Needed at 6,000 a year, four to a truck, is a wheel that carries a withdrawable circuit breaker of up to 120 kg along steel cubicle rails and keeps it on them. Outward from the hardened spacer that it runs against, its outer face must lie at 22, which gives 650 over the wheels, and its tread is 36 mm across; a drawn-cup needle bearing, 15 × 21 × 16, carries it on an axle whose 23 mm head stands from 18.5 to 21.5. While the contacts are pushed home with 800 N, 385 above the screw and on a 320 wheelbase, a front wheel takes 120 × 9.81 / 4 + 800 × 385 / 320 / 2 = 775 N; a steel plate lies 21 below the axle, and there is dust and occasional condensation.

The rail, the bearing and the axle's head settle most of this wheel. What remains is how it stays on the rail and on its axle.

A flange 41 across at the inner side reaches 2.5 below the tread and guides the truck sideways. It still passes 0.5 over the plate below. A short cone leads from flange to tread.

The bearing is pressed into a seat of 20.98, 0.02 under its own size, and has 7.5 mm of steel around it. A drawn cup in steel wants N6, here 20.976 to 20.989. In a seat of 20.95 the missing 0.026 would come off the needles' play on the axle, and the wheel might bind. Zinc 0.008 thick would take 0.016 off the seat, more than the 0.013 that N6 is wide, so the seat stays bare, and grease covers what the cup leaves open. At the outer end a recess, 24 across and 4 deep, swallows the axle's head. The head stands 0.5 off the recess's floor, which is the wheel's end play, and 0.5 inside the outer face, so nothing stands out beyond the 650.

It is turned from C45 bar, with tread and bearing seat cut in one chucking so that the wheel runs true, and then zinc plated with the seat plugged.

CAD program (FreeCAD, mm):

```python
"""Wheel. z runs outward from the flange."""

import math
import FreeCAD as App
import Part
from FreeCAD import Vector

TIGHT = 0.02  # N6 for a drawn cup in steel: a seat of 20.976 to 20.989, kept free of zinc
LEAD_IN = 0.5
WHEEL_D = 36
WHEEL_FLANGE = 41
WHEEL_W = 22


def half_section(points):
    """The half section of a piece that is round about z, through (r, z) or (r, z, corner radius)."""
    corners = []
    for k, point in enumerate(points):
        here = Vector(point[0], 0, point[1])
        if len(point) < 3:
            corners.append((here, None, here))
            continue
        a, b = [(Vector(p[0], 0, p[1]) - here).normalize() for p in (points[k - 1], points[(k + 1) % len(points)])]
        half = a.getAngle(b) / 2
        leg = point[2] / math.tan(half)
        middle = here + (a + b).normalize() * (point[2] * (1 / math.sin(half) - 1))
        corners.append((here + a * leg, middle, here + b * leg))
    edges = []
    for (start, middle, end), following in zip(corners, corners[1:] + corners[:1]):
        if middle is not None:
            edges.append(Part.Arc(start, middle, end).toShape())
        if (following[0] - end).Length > 1e-6:
            edges.append(Part.LineSegment(end, following[0]).toShape())
    return Part.Face(Part.Wire(edges))


def mouth(r, z, way, size=LEAD_IN):
    """The two corners (r, z) of a bore's chamfer, from its face inward; way: along z into the bore."""
    return [(r + size, z), (r, z + way * size)]


seat = (21 - TIGHT) / 2
profile = half_section([
    *mouth(seat, 0, 1)[::-1],
    (WHEEL_FLANGE / 2, 0, 1),
    (WHEEL_FLANGE / 2, 4, 1),
    (WHEEL_D / 2, 5.5),
    (WHEEL_D / 2, WHEEL_W, 1.5),
    (12, WHEEL_W),
    (12, 18),
    (seat, 18),
])
wheel = profile.revolve(Vector(0, 0, 0), Vector(0, 0, 1), 360)

result = wheel
Part.show(result)
```
